This is the outboard half of a toy robot's right upper arm; a matching inboard half closes it. Datum: the shoulder axis, and the flat joint between the halves.

- Elbow axis: 3 mm forward, 33 mm down. The forearm's round lug there is 12.6 mm across and reaches 4.65 mm each side of the joint. It turns on this arm through a 7.3 mm bore, with a 7 x 1 mm O-ring for friction.
- The inboard half brings a 2.2 mm tapping screw at the elbow, in a 4.7 mm socket 1 mm deep, and a 2.5 mm peg 14 mm below the shoulder.
- Shoulder armour is screwed on from the inboard side, 8.9 mm in front of and behind the axis; its posts end 1.6 mm outboard of the joint.
- Load: 10 N at the fingertips, 100 mm from the shoulder.
- Annual quantity 200,000, in a mould without slides.

One screw at the elbow draws the halves together before the armour goes on, so the half has to locate itself. I mould it in yellow ABS with a 1.5 mm wall, open toward the joint so that it draws straight.

At the elbow a round cheek covers the lug, with 0.25 mm free beside it, and carries a 7 mm axle for the forearm. The axle ends in a 4.5 mm spigot that enters the other half's socket by 1 mm, and is cored 1.8 mm for the screw. A 2.7 mm hole takes the peg, which stops the halves turning about that screw.

Left solid, the cheek would be 5.7 mm thick behind the lug, nearly four times the wall, so its outer face would sink and the mould would have to wait for it to cool. I therefore core it from the lug's side by a ring round the axle, 7.2 mm across inside, 9.9 mm outside and 4.2 mm deep, which leaves a 1.3 mm rim and a 1.5 mm face, and 1.1 mm under the groove in it. The axle stays 2.7 mm thick round its pilot, so the face may still sink a little inside that groove; the first mouldings must be looked at for it.

Below the shoulder the arm narrows to about 13 mm square. Its corners are cut off by 3.6 mm and the joint isn't bonded, so at 10 N x 89 mm it sees about 6 MPa fore and aft, and about 13 MPa sideways, where each half may bend on its own. ABS yields near 40 MPa, but a thin half shell would still give when squeezed, so one lengthwise rib and four cross ribs stiffen it. Two ears with 2.4 mm holes are 1.6 mm thick, so the armour's screws clamp solid plastic.

The part in FreeCAD (millimetres):

```python
"""Upper arm outer right."""

import math

import FreeCAD as App
import Part
from FreeCAD import Vector

WALL = 1.5
SEAM = 0.1  # each rim stands back so far; the halves bear on their bosses
DRAFT = math.tan(math.radians(1.5))
RIB_DRAFT = math.tan(math.radians(0.7))
PIN_DRAFT = math.tan(math.radians(0.55))
SHUT_DRAFT = math.tan(math.radians(3.5))  # on the edges of windows, where the mould's halves shut on each other
RIB = 1.1
PLAY = 0.1  # a side, where mouldings run or slip
SMOOTH = math.inf  # a corner that is blended away altogether

ELBOW = (-3, -33)  # from the shoulder: back, up
PILOT = 1.8
PILOT_DEEP = 17
SCREW_HOLE = 2.4
BOSS = 4.5
SLEEVE = 7
SPIGOT = 1
PEG = 2.5
UPPER_ARM = [(-32.5, -4, 9, 10, 2.5), (-26.4, -11, 10, 10.3, 2.5), (-21.5, -13, 9.5, 10, 2.5), (-17.5, -9.8, 8.2, 8.8, 2.8), (-16, -6.8, 6.8, 6.6, 3.6), (-11, -6.6, 6.6, 6.6, 3.6),
             (-6.5, -6.5, 6.5, 10.2, 3), (3, -6.5, 6.5, 11.2, 3), (7.5, -5.5, 5.5, 7.6, 2.5), (9.3, -4, 4, 5, 2)]  # from the shoulder
ELBOW_D = 12.6
ELBOW_LUG = 4.7
ELBOW_HALF = 10.6
ARM_EARS = [(-8.9, 0), (8.9, 0)]
EAR_THICK = 1.6
ARM_PEG, ARM_RIBS = (0, -14), (-21.5, -17, -11, -6)


def spans(points, rounds):
    """A polyline as straights and blends, each by its control points."""
    last, rounds = len(points) - 1, [0, *rounds, 0]

    def touch(k, other):
        way = points[other] - points[k]
        if rounds[k] != SMOOTH:
            return points[k] + way * min(rounds[k] / way.Length, 0.3)
        return points[k] + way * 0.5

    out = []
    for k in range(last):
        if rounds[k]:
            out.append([touch(k, k - 1), points[k], touch(k, k + 1)])
        if not rounds[k] == rounds[k + 1] == SMOOTH:
            out.append([touch(k, k + 1), touch(k + 1, k)])
    return out


def shrunk(cage, wall):
    """The cage with every facet and both ends moved in by wall."""
    rows, columns = len(cage), len(cage[0])
    facets = {(i, j): (cage[i + 1][j + 1] - cage[i][j]).cross(cage[i + 1][j] - cage[i][j + 1]).normalize() for i in range(rows - 1) for j in range(columns - 1)}
    outward = math.copysign(1, sum(n.z for n in facets.values()))
    ends = {}
    for i, inside in ((0, 1), (rows - 1, rows - 2)):
        n = (cage[i][-1] - cage[i][0]).cross(cage[i][columns // 2] - cage[i][0]).normalize()
        ends[i] = n if n.dot(sum(cage[i], Vector()) - sum(cage[inside], Vector())) > 0 else n * -1

    def moved(i, j):
        normals = [facets[k] * outward for k in ((i - 1, j - 1), (i - 1, j), (i, j - 1), (i, j)) if k in facets]
        planes = [(n, -wall, 1) for n in normals]
        if j in (0, columns - 1):
            planes.append((Vector(0, 0, 1), 0, 1e6))
        if i in ends:
            planes.append((ends[i], -wall, 1e6))
        a, b, c = [sum((n * (n.dot(e) * weight) for n, _, weight in planes), e * 0.03) for e in (Vector(1, 0, 0), Vector(0, 1, 0), Vector(0, 0, 1))]
        want = sum((n * (d * weight) for n, d, weight in planes), Vector())
        point = cage[i][j] + Vector(want.dot(b.cross(c)), want.dot(c.cross(a)), want.dot(a.cross(b))) * (1 / a.dot(b.cross(c)))
        return point - ends[i] * (ends[i].dot(point - cage[i][0]) + wall) if i in ends else point

    return [[moved(i, j) for j in range(columns)] for i in range(rows)]


def bezier_face(net):
    surface = Part.BezierSurface()
    surface.increase(len(net) - 1, len(net[0]) - 1)
    for i, line in enumerate(net, 1):
        for j, point in enumerate(line, 1):
            surface.setPole(i, j, point)
    return surface.toShape()


def bezier_edge(points):
    curve = Part.BezierCurve()
    curve.setPoles(list(points))
    return curve.toShape()


def skin(sections, corners, bends, wall=0.0, past=2.0):
    """A half body through sections (place, [(across, height), ...]) that run from rim to rim. Corners of the sections and bends between them
    are blended over the lengths given. Flanks and ends get their draft; the body reaches past the seam, and with wall it is the room inside."""
    cage = []
    for i, (place, points) in enumerate(sections):
        middle, lean = (points[0][0] + points[-1][0]) / 2, DRAFT * ((i == 0) - (i == len(sections) - 1))
        cage.append([Vector(a - DRAFT * h * max(-1, min(1, (a - middle) / 2)), place + lean * h, h) for a, h in points])
    cage = shrunk(cage, wall) if wall else cage
    for row in cage:
        for rim, near in ((0, 1), (-1, -2)):
            row[rim] = row[rim] + (row[rim] - row[near]) * ((past + row[rim].z) / (row[near].z - row[rim].z))
    across = [spans(row, corners) for row in cage]
    nets = [list(zip(*(spans(line, bends) for line in zip(*strip)))) for strip in zip(*across)]
    faces = [bezier_face(net) for strip in nets for net in strip]
    caps, closers, rims = [], [], []
    for k in (0, -1):
        closers.append(Part.makeLine(nets[0][k][0][k], nets[-1][k][-1][k]))
        caps.append([bezier_edge(line[k] for line in strip[k]) for strip in nets] + closers[-1:])
        rims.append([bezier_edge(net[k]) for net in nets[k]])
    caps.append(rims[0] + [closers[1]] + rims[1][::-1] + [closers[0]])
    faces += [Part.Face(Part.Wire(edges)) for edges in caps]
    shape = Part.makeCompound(faces)
    shape.sewShape()
    return Part.makeSolid(shape.Shells[0])


def boxy(low, high, height, edge, crown=0.0, lean=0.0):
    """A section with two flanks that lean in, chamfers and a crowned top."""
    return [(low, 0), (low + lean, height - edge), (low + edge, height), ((low + high) / 2, height + crown), (high - edge, height), (high - lean, height - edge), (high, 0)]


def ring(x0, x1, y0, y1, z, by=0.0):
    x0, x1, y0, y1 = x0 - by, x1 + by, y0 - by, y1 + by
    return Part.makePolygon([Vector(x0, y0, z), Vector(x1, y0, z), Vector(x1, y1, z), Vector(x0, y1, z), Vector(x0, y0, z)])


def prism(x0, x1, y0, y1, z0, z1, draft=DRAFT):
    """An oblong at z0, drawn to z1 and narrowing by its draft."""
    return Part.makeLoft([ring(x0, x1, y0, y1, z0), ring(x0, x1, y0, y1, z1, -draft * abs(z1 - z0))], True, True)


def post(at, d, z0, z1, draft=RIB_DRAFT):
    """A round post or hole, d across at z0 and narrowing toward z1."""
    base, way, height = Vector(at[0], at[1], z0), Vector(0, 0, z1 - z0), abs(z1 - z0)
    if draft:
        shape = Part.makeCone(d / 2, d / 2 - draft * height, height, base, way)
    else:
        shape = Part.makeCylinder(d / 2, height, base, way)
    return shape.rotated(base, Vector(0, 0, 1), math.degrees(math.atan2(0.8, 0.6)))  # keeps the seam edge off the ribs and ears


REACH = 40  # bosses and ribs run on until they meet the wall


def rib(x0, x1, y0, y1, start):
    return prism(x0, x1, y0, y1, start, REACH, -RIB_DRAFT)


COVE = [(-0.1, 0.9), (0.2, 0.2), (0.9, -0.1)]  # a fillet's section, from inside the rib to inside the wall: out from the flank, in from the wall
COVE_REACH = COVE[-1][0] - 0.05


def cove(room, y, way, start):
    """The space inside the fillet between a rib's flank (at y, facing way) and the wall of a room."""
    normal = Vector(0, way, -RIB_DRAFT).normalize()
    up = Vector(0, way * RIB_DRAFT, 1).normalize()
    wires = []
    for out, inset in COVE:
        base = Vector(0, y - way * RIB_DRAFT * start, 0) + normal * out
        corners = [(-100, -100), (100, -100), (100, 100), (-100, 100), (-100, -100)]
        sheet = Part.Face(Part.makePolygon([base + Vector(x, 0, 0) + up * h for x, h in corners]))
        edges = room.common(sheet).Faces[0].OuterWire.OrderedEdges
        floor = [e.CenterOfMass.z < -1.9 for e in edges].index(True)
        wall = Part.Wire(edges[floor + 1:] + edges[:floor])
        points = [(p.x, (p - base).dot(up)) for p in wall.discretize(Number=61)]
        points = points if points[0][0] < points[-1][0] else points[::-1]
        middle, half, high = (points[0][0] + points[-1][0]) / 2, (points[-1][0] - points[0][0]) / 2, max(h for _, h in points)
        points = [base + Vector(middle + (x - middle) * (1 - inset / half), 0, 0) + up * (h * (1 - inset / high)) for x, h in points]
        curve = Part.BSplineCurve()
        curve.interpolate(Points=points, Parameters=[float(k) for k in range(len(points))])
        wires.append(Part.Wire([curve.toShape(), Part.makeLine(points[-1], points[0])]))
    return Part.makeLoft(wires, True)


def cross_rib(room, y, start, thick=RIB):
    """A rib across a room, from y to y + thick, with a fillet on both flanks."""
    fillets = rib(-REACH, REACH, y - COVE_REACH, y + thick + COVE_REACH, start).cut([cove(room, y, -1, start), cove(room, y + thick, 1, start)])
    return rib(-REACH, REACH, y, y + thick, start).fuse(fillets).removeSplitter()


def upper_arm_form(wall=0.0):
    sections = [(y, boxy(front, back, outer, edge, crown=0.15, lean=0.2)) for y, front, back, outer, edge in UPPER_ARM]
    return skin(sections, [1.2, 1.2, SMOOTH, 1.2, 1.2], [0.5, 1.2, 1, 0.5, 1.5, 1.5, SMOOTH, 1], wall)


def ring_recess(at, inner, outer, z):
    return post(at, outer, z, z + 4, -0.2).cut(post(at, inner, z, z + 4, 0.1))


arm = upper_arm_form()
arm = arm.fuse([post(ELBOW, ELBOW_D, 3, ELBOW_HALF), prism(ARM_EARS[0][0], ARM_EARS[1][0], -2.6, 2.6, -1.2, EAR_THICK - 0.1)]).removeSplitter()

# the arm's own room, and one that cores the elbow's cheek round its axle
room = upper_arm_form(WALL)
ribs = [rib(-RIB / 2, RIB / 2, ARM_RIBS[0], -1, 0.4)] + [cross_rib(room, y - RIB / 2, 0.3) for y in ARM_RIBS]  # they stiffen its neck
peg_boss = post(ARM_PEG, BOSS, SEAM, REACH, -RIB_DRAFT)
beyond = Part.makeBox(400, 400, 100, Vector(-200, -200, SEAM - 100))  # all that lies across the seam
hollow = beyond.fuse([room, post(ELBOW, ELBOW_D - 1.7 * WALL, -1, ELBOW_HALF - WALL)])
arm = arm.cut(hollow.cut(ribs + [peg_boss]))

arm = arm.fuse([post(at, 4.3, 0, EAR_THICK) for at in ARM_EARS])  # the ears bear on each other under the armour's screws
elbow_gap = post(ELBOW, ELBOW_D + 0.4, ELBOW_LUG + 0.2, -3, -SHUT_DRAFT)  # between the upper arm's cheeks, for the forearm's lug
arm = arm.cut([elbow_gap] + [post(at, SCREW_HOLE, -3, 3, 0) for at in ARM_EARS])
arm = arm.fuse(post(ELBOW, SLEEVE, SEAM, ELBOW_HALF - 1, -RIB_DRAFT))  # the elbow's axle

arm = arm.fuse(post(ELBOW, BOSS, -SPIGOT, 1, -RIB_DRAFT))
pilot = post(ELBOW, PILOT, -SPIGOT - 0.5, min(ELBOW_HALF - 1.5, -SPIGOT + PILOT_DEEP), PIN_DRAFT)
arm = arm.cut([pilot, post(ARM_PEG, PEG + 2 * PLAY, -1, 5, PIN_DRAFT), ring_recess(ELBOW, 7, 8.2, ELBOW_HALF - 0.4)])

result = arm.removeSplitter().mirror(Vector(0, 0, 0), Vector(0, 0, 1))
Part.show(result)
```
